Between two nylon gears of a toy's gearbox, one piece has to slow the drive four to one and pass it on for another four to one, running free at about 110 rpm on a 2 mm steel pin. The driving pinion has 12 teeth of module 0.5, shifted by +0.3, at 15.08 mm centres, and spans 1.4 to 6.3 mm from the gearbox's middle plane. On the other side, the driven gear has 48 teeth of module 0.7, shifted by −0.3, at 21.08 mm centres, and spans −4.2 to 0.6 mm. Bosses at 6.45 and −4.55 mm limit the length. The driven gear's teeth may press with 29 N if a child forces the toy. It gets grease once, and 60,000 a year are needed.

Acetal is the natural partner for two nylon gears, since unlike plastics wear less on each other. Moulding wheel and pinion as one avoids a joint that would have to carry the torque.

The ratios and centres call for a 48-tooth wheel of module 0.5 and a 12-tooth pinion of module 0.7. Twelve teeth would be undercut at 20°, so the pinion is shifted by 0.3, just over the (17 − 12)/17 = 0.29 needed. The wheel is shifted by −0.3 to match the pinion that drives it.

The pinion meets its gear over 4.8 mm. With a form factor of 0.3, 29 N gives 29/(4.8 × 0.7 × 0.3) = 29 MPa, which acetal bears. The lighter-loaded wheel is 2.9 mm wide.

The whole piece is 10.7 mm long, which leaves 0.3 mm of end play. Its 2.15 mm bore runs the full length, so it can't tilt much, and has a lead-in at each end for the pin.

The model, in CadQuery:

```python
"""Second gear."""

import math
import cadquery as cq

LEAD_IN = 0.3
PRESSURE = 20
FINE = 0.5
COARSE = 0.7
FINE_BACKLASH = 0.1
PINION = 12
WHEEL = 48
SHIFT = 0.3  # of the pinions' profile, in modules; their wheels have as much less
SECOND_STACK = (6.3, 3.4, -4.4)
AXLE_BORE = 2.15


def tan(degrees):
    return math.tan(math.radians(degrees))


def polar(r, degrees):
    return r * math.cos(math.radians(degrees)), r * math.sin(math.radians(degrees))


def bore(d, mouth, floor):
    """A hole with a lead-in at its mouth."""
    neck = mouth + math.copysign(LEAD_IN, floor - mouth)
    return (
        cq.Workplane("XZ")
        .polyline([(0, floor), (d / 2, floor), (d / 2, neck), (d / 2 + LEAD_IN, mouth), (0, mouth)])
        .close()
        .revolve(360, (0, 0), (0, 1))
    )


def tooth(module, teeth, backlash, tip, shift=0):
    """One involute flank of the tooth that lies on +X: radius and half angle at its foot, its middle and its tip."""
    pitch, root = module * teeth / 2, module * (teeth / 2 - 1.25 + shift)
    base = pitch * math.cos(math.radians(PRESSURE))

    def involute(r):
        a = math.acos(min(1, base / r))
        return math.tan(a) - a

    half = (module * (math.pi / 2 + 2 * shift * tan(PRESSURE)) - backlash) / (2 * pitch) + involute(pitch)
    return root, [(r, math.degrees(half - involute(r))) for r in (base, (base + tip) / 2, tip)]


def gear(module, teeth, shift, z0, z1):
    root, side = tooth(module, teeth, FINE_BACKLASH / 2, module * (teeth / 2 + 1 + shift), shift)
    step, foot, tip = 360 / teeth, side[0][1], side[2][0]
    outline = cq.Workplane("XY", origin=(0, 0, z0)).moveTo(*polar(root, -foot))
    for k in range(teeth):
        angle = k * step
        rise = [polar(r, angle - a) for r, a in side]
        fall = [polar(r, angle + a) for r, a in side[::-1]]
        outline = (
            outline.lineTo(*rise[0])
            .threePointArc(rise[1], rise[2])
            .threePointArc(polar(tip, angle), fall[0])
            .threePointArc(fall[1], fall[2])
            .lineTo(*polar(root, angle + foot))
            .threePointArc(polar(root, angle + step / 2), polar(root, angle + step - foot))
        )
    return outline.close().extrude(z1 - z0)


face, back, end = SECOND_STACK
wheel = gear(FINE, WHEEL, -SHIFT, face, back).union(gear(COARSE, PINION, SHIFT, back, end))
for mouth in (face, end):
    wheel = wheel.cut(bore(AXLE_BORE, mouth, back), clean=False)

result = wheel
```
